The fan cabinet of a mobile fume extractor stands on a thick steel plate with a large opening in its middle. This part closes the opening, so that the outgoing air leaves through the back of the cabinet and doesn't stir up dust below.

- The opening is 540 × 480 mm with 40 mm corner radii. Its middle is the datum, with x to the right and y to the rear.
- The part lies on top of the plate and is fixed for good.
- Free space on the plate ends at x = ±327, at y = 298, and at two supports whose rear faces are at y = −269.
- Two clips for the 9 mm motor cable are fixed by M5 threads at (222, −35) and (222, 75). Nothing may project far below the plate.
- It carries only the cable and slight air pressure.
- The machine is pushed by hand, so mass counts. We need 400 a year.

Only air and a cable bear on this part, so it is a flat sheet of 1.5 mm DC01. At 564 × 504 mm it weighs about 3.3 kg, a quarter of what the same piece would weigh in 6 mm.

It laps the opening by 12 mm on every side, which gives a seat for the weld and covers small errors in placing. Its front edge, at y = −252, stays 17 mm clear of the two supports. The corners have 10 mm radii.

Two 5 mm holes at the clip positions take self-clinching M5 studs. Their heads lie in the sheet's underside, above the opening, and the clips are done up from inside the cabinet. The sheet is laser cut, and the studs are pressed in before it is welded to the plate. It is powder coated together with the plate after that, with the studs' threads masked.

CAD program (CadQuery, mm):

```python
"""Floor. It closes the base plate's window, and takes the motor cable's clips. The origin lies on the plate's top, 15 mm in front of the window's middle"""

import cadquery as cq

SHEET = 1.5
BASE_WINDOW = (540, 480)
BASE_WINDOW_Y = 15
FLOOR_LAP = 12
FLOOR_R = 10
CABLE_CLIPS = [(235, -20), (235, 90)]
CLIP_REACH = 13

CLIP_STUDS = [(x - CLIP_REACH, y) for x, y in CABLE_CLIPS]

result = (
    cq.Workplane("XY")
    .center(0, BASE_WINDOW_Y)
    .rect(*[side + 2 * FLOOR_LAP for side in BASE_WINDOW])
    .extrude(SHEET)
    .edges("|Z")
    .fillet(FLOOR_R)
    .faces(">Z")
    .workplane(origin=(0, 0, 0))
    .pushPoints(CLIP_STUDS)
    .hole(5)
)
```
